- A support on a robot's coupling module. When robot and cart cross a door sill, it catches the cart's weight. It may also hold a sensor that looks up at the cart.
- Datum: the steel tray it stands on, and the centre of the contact area above.
- On top goes a steel wear cap, 21 x 57 x 8 mm, with a 10 mm hole at the centre, which the sensor enters from below, and two M4 screws 17 mm either side of centre. Its upper face must lie 46 mm above the tray.
- The tray has three M5 nuts, 20 mm apart, on a line 17 mm inboard.
- Sensor: M8 x 1, 30 mm long, upright at the centre, from 11 to 41 mm above the tray. Its lead leaves below, towards the robot's middle.
- Room lengthwise: 63 mm.
- Worst load: 175 kg of cart on two blocks, 860 N each.
- Number: 800 a year.

The load comes straight down, so the body stands directly under the cap and the screws only keep it in place. It measures 20 x 56 mm, half a millimetre inside the cap all round, and is 38 mm high to bring the cap to 46.

The screws go through a foot on the inboard side, 14 mm wide and only 7 mm high, so a key reaches them from above. The two outboard corners are rounded to 6 mm.

The sensor screws into an M8 thread through the middle. Below it, a tunnel 10 mm wide and 22 mm high opens at the inner end. The sensor ends 11 mm above the tray, which gives the lead room to bend, and 16 mm of thread remain above the tunnel. Even there the section is nearly 800 mm², so 860 N means about 1 MPa.

Aluminium is therefore plenty, with the steel cap taking the wear. The block is milled from below and from above. Where no sensor is fitted, the same block is used.

CAD program (CadQuery, mm):

```python
"""Right guide block."""

import cadquery as cq

GUIDE = (20, 56, 38)
GUIDE_FOOT = (14, 7)
GUIDE_R = 6
GUIDE_SCREWS_Y = (-20, 0, 20)
CAP_SCREWS_Y = (-17, 17)
GUIDE_TUNNEL = (10, 22)
CLEAR = {3: 3.4, 4: 4.5, 5: 5.5, 6: 6.6, 8: 9, 10: 11}  # ISO 273, medium

GUIDE_SCREW_X = -(GUIDE[0] + GUIDE_FOOT[0]) / 2


def make_left_guide_block():
    """With its cap on, it stands 5 under the cart, and on a sill takes the cart's weight. The robot's front ones carry the sensors."""
    width, length, height = GUIDE
    foot = (
        cq.Workplane("XY", origin=(GUIDE_SCREW_X, 0, 0))
        .box(GUIDE_FOOT[0], length, GUIDE_FOOT[1], centered=(True, True, False))
        .faces(">Z")
        .workplane(origin=(GUIDE_SCREW_X, 0, 0))
        .pushPoints([(0, y) for y in GUIDE_SCREWS_Y])
        .hole(CLEAR[5])
    )
    # cable way
    tunnel = (
        cq.Workplane("XY")
        .center(0, length / 2)
        .slot2D(length + GUIDE_TUNNEL[0], GUIDE_TUNNEL[0], 90)
        .extrude(GUIDE_TUNNEL[1])
    )
    return (
        cq.Workplane("XY")
        .box(width, length, height, centered=(True, True, False))
        .edges("|Z and >X")
        .fillet(GUIDE_R)
        .faces(">Z")
        .workplane(origin=(0, 0, 0))
        .pushPoints([(0, y) for y in CAP_SCREWS_Y])
        .hole(4, 10)
        .faces(">Z")
        .workplane(origin=(0, 0, 0))
        .hole(8)
        .union(foot)
        .cut(tunnel)
    )


result = make_left_guide_block().mirror("YZ")
```
